Cables pass through a robot's hollow forearm gear inside a thin steel tube, 18 mm outside and 17 inside. The tube turns ±200° with the forearm. This part steadies its rear end, which is otherwise free.

- The gear's shaft spins round the tube at up to 4,650 rpm with a bore of 19, so the tube must never touch it.
- The mounting face is square to the tube's axis. The tube ends 3 mm beyond that face and needs 0.5 mm of end float.
- On the face, 35 mm above the axis, are two 5 mm dowels at 6 and −18 mm sideways and two M3 threads at −2 and −10.
- Six spinning screw heads reach out to 15.5 mm from the axis, 1.5 mm below the face. Cables must not get at them.
- A 10 mm cable bundle leaves here, runs straight on along the axis for 50 mm and then bends away.

Yearly need: 1,500.

The tube has only 0.5 mm of room all round, so position matters most. Two dowels, 24 mm apart, locate the guide, and its dowel holes are reamed in the same set-up as the bore. The screws only hold it down.

Acetal lets the steel tube turn dry. The 18.2 mm socket leaves 0.1 mm a side and is 3.5 deep, which gives the 0.5 of end float. Beyond it the bore narrows to the tube's own 17, so cables meet no step, and the outer mouth is flared by 1.5 mm where the bundle comes out.

Round the bore the plate is a disc of 17 mm radius. That covers the spinning screw heads, which reach 15.5. Straight flanks join the disc to two rounded ears at the dowels.

The outline is laser-cut from 6 mm sheet, since a mould isn't worth it for so plain a shape.

The part in build123d (millimetres):

```python
"""J4 liner guide."""

import math
from types import SimpleNamespace as Sizes
from build123d import *

CENTRE = (0, 0)
LEAD = 0.5  # lead-in of bores
CLEAR = {3: 3.4, 4: 4.5, 5: 5.5}
SIDES = {"+Z": Plane.XY, "-Z": Plane((0, 0, 0), (1, 0, 0), (0, 0, -1)), "-Y": Plane.XZ, "+Y": Plane((0, 0, 0), (1, 0, 0), (0, 1, 0)),
         "+X": Plane.YZ, "-X": Plane((0, 0, 0), (0, -1, 0), (-1, 0, 0))}


def polar(radius, angle, at=CENTRE):
    return at[0] + radius * math.cos(math.radians(angle)), at[1] + radius * math.sin(math.radians(angle))


def rounded_box(x0, y0, x1, y1, r):
    return [(x1 - r, y1 - r, r), (x0 + r, y1 - r, r), (x0 + r, y0 + r, r), (x1 - r, y0 + r, r)]


def lobes(circles, plane=Plane.XY, inset=0):
    """A face whose edge runs anticlockwise round circles (x, y, r) and along their tangents; r < 0 is a hollow."""
    circles = [(x, y, r - inset) for x, y, r in circles]
    normals = [math.degrees(math.atan2(b[1] - a[1], b[0] - a[0]) - math.acos((a[2] - b[2]) / math.dist(a[:2], b[:2])))
               for a, b in zip(circles, circles[1:] + circles[:1])]
    with BuildLine() as rim:
        for k, (x, y, r) in enumerate(circles):
            come, go, ahead = normals[k - 1], normals[k], circles[(k + 1) % len(circles)]
            turn = (go - come) % 360 - 360 * (r < 0)
            ThreePointArc(*[polar(r, come + turn * part, (x, y)) for part in (0, 0.5, 1)])
            Line(polar(r, go, (x, y)), polar(ahead[2], go, ahead))
    return plane * Face(rim.wire())


def arc_slot(radius, wide, half):
    """A slot with round ends that follows a circle about the origin, half degrees each way from +x."""
    with BuildSketch() as slot:
        with BuildLine(mode=Mode.PRIVATE):
            path = CenterArc(CENTRE, radius, -half, 2 * half)
        SlotArc(path, wide)
    return slot.face()


def flat(points, plane=Plane.XY):
    return plane * Face(Wire.make_polygon([(x, y, 0) for x, y in points]))


def seat(places, d, top, floor, fit=False, island=0, lead=None):
    return Sizes(kind="seat", places=places, d=d, top=top, floor=floor, fit=fit, island=island, lead=LEAD * fit if lead is None else lead)


def drilled(places, d, top, depth, reamed=False, sink=0, spot=False, blind=False):
    return Sizes(kind="drilled", places=places, d=d, top=top, depth=depth, reamed=reamed, sink=sink, spot=spot, core=round(d - 0.2 * reamed, 1), deeper=1 if blind else 0)


def groove_face(cut):
    r, (x, y), out = cut.wide / 2, cut.shoulder, cut.d / 2 + 1
    with BuildLine() as rim:
        ThreePointArc((cut.root, -r), (cut.root - r, 0), (cut.root, r))
        for side in (1, -1):
            Line((cut.root, side * r), (x, side * r))
            RadiusArc((x, side * r), (x + cut.tip, side * y), -side * cut.tip)
        Polyline((x + cut.tip, y), (out, y), (out, -y), (x + cut.tip, -y))
    return Plane.XY.offset(cut.floor) * Face(rim.wire())


def on_side(side, place):
    """A place as x, y of the side's plane."""
    whole = list(place)
    whole.insert("XYZ".index(side[1]), 0)
    local = SIDES[side].to_local_coords(Vector(whole))
    return local.X, local.Y


def cutter(cut):
    """What one hole or seat takes away."""
    r, top = cut.d / 2, cut.top
    if cut.kind == "seat":
        mouth = [(r, top - cut.lead), (r + cut.lead, top)] if cut.lead else [(r, top)]
        outline = [(cut.island / 2, cut.floor), (r, cut.floor), *mouth, (cut.island / 2, top)]
    elif cut.kind == "drilled" and not cut.deeper:
        mouth = [(r, top - cut.sink / 2 + r), (cut.sink / 2, top)] if cut.sink else [(r, top)]
        outline = [(0, top - cut.depth), (r, top - cut.depth), *mouth, (0, top)]
    else:
        end, core = top - cut.depth, cut.core / 2
        point = [(0, end - cut.deeper - core * math.tan(math.radians(20))), (core, end - cut.deeper), (core, end)] if cut.deeper else [(0, end)]
        mouth = [(r, top - cut.sink / 2 + r), (cut.sink / 2, top)] if cut.sink else [(r, top)]
        outline = [*point, (r, end), *mouth, (0, top)]
    return Solid.revolve(flat(outline, Plane.XZ), 360, Axis.Z)


def machined(cuts):
    """Cuts faces, pockets, seats and holes into the part that is being built."""
    for side, features in cuts.items():
        tools = []
        for cut in features:
            if cut.kind in ("facing", "pocket"):
                (x0, x1), (y0, y1) = map(sorted, zip(on_side(side, cut.box[:2]), on_side(side, cut.box[2:])))
                plane = SIDES[side].offset(cut.level)
                floor = lobes(rounded_box(x0, y0, x1, y1, cut.r), plane) if cut.r else flat([(x0, y0), (x1, y0), (x1, y1), (x0, y1)], plane)
                tools.append(Solid.extrude(floor, plane.z_dir * cut.high).rotate(Axis((0, 0, 0), plane.z_dir), cut.turn))
            elif cut.kind == "channel":
                tools.append(SIDES[side].offset(cut.level) * Solid.extrude(arc_slot(cut.radius, cut.wide, cut.half), (0, 0, cut.high)))
            elif cut.kind == "grooves":
                tool = Solid.extrude(groove_face(cut), (0, 0, cut.top - cut.floor))
                tools += [tool.moved(SIDES[side].location * Rot(0, 0, 360 * k / cut.count)) for k in range(cut.count)]
            else:
                tool = cutter(cut)
                tools += [tool.moved(SIDES[side].location * Pos(*on_side(side, place))) for place in cut.places]
        add(tools, mode=Mode.SUBTRACT)


LINER_GUIDE = Sizes(level=2, pad=7, thick=6, r=17, screws=[(-10, 35), (-2, 35)], dowels=[(6, 35), (-18, 35)], ear=5, socket=3.5)
J4_TUBE = Sizes(d=18, bore=17, socket=2.5, float=0.5)  # 0.5 clear of the spinning shaft all round
GUIDE_OUTLINE = [(*CENTRE, LINER_GUIDE.r), *[(*at, LINER_GUIDE.ear) for at in LINER_GUIDE.dowels]]
GUIDE_CUTS = {"-Z": [seat([CENTRE], J4_TUBE.d + 0.2, 0, -LINER_GUIDE.socket, fit=True), seat([CENTRE], J4_TUBE.bore, -LINER_GUIDE.socket, -LINER_GUIDE.thick - 0.5),
                     drilled(LINER_GUIDE.screws, CLEAR[3], 0, LINER_GUIDE.thick), drilled(LINER_GUIDE.dowels, 5, 0, LINER_GUIDE.thick, reamed=True)],
              "+Z": [seat([CENTRE], J4_TUBE.bore, LINER_GUIDE.thick, LINER_GUIDE.socket, lead=1.5)]}

with BuildPart() as guide:
    extrude(lobes(GUIDE_OUTLINE), LINER_GUIDE.thick)
    machined(GUIDE_CUTS)

result = guide.part
```
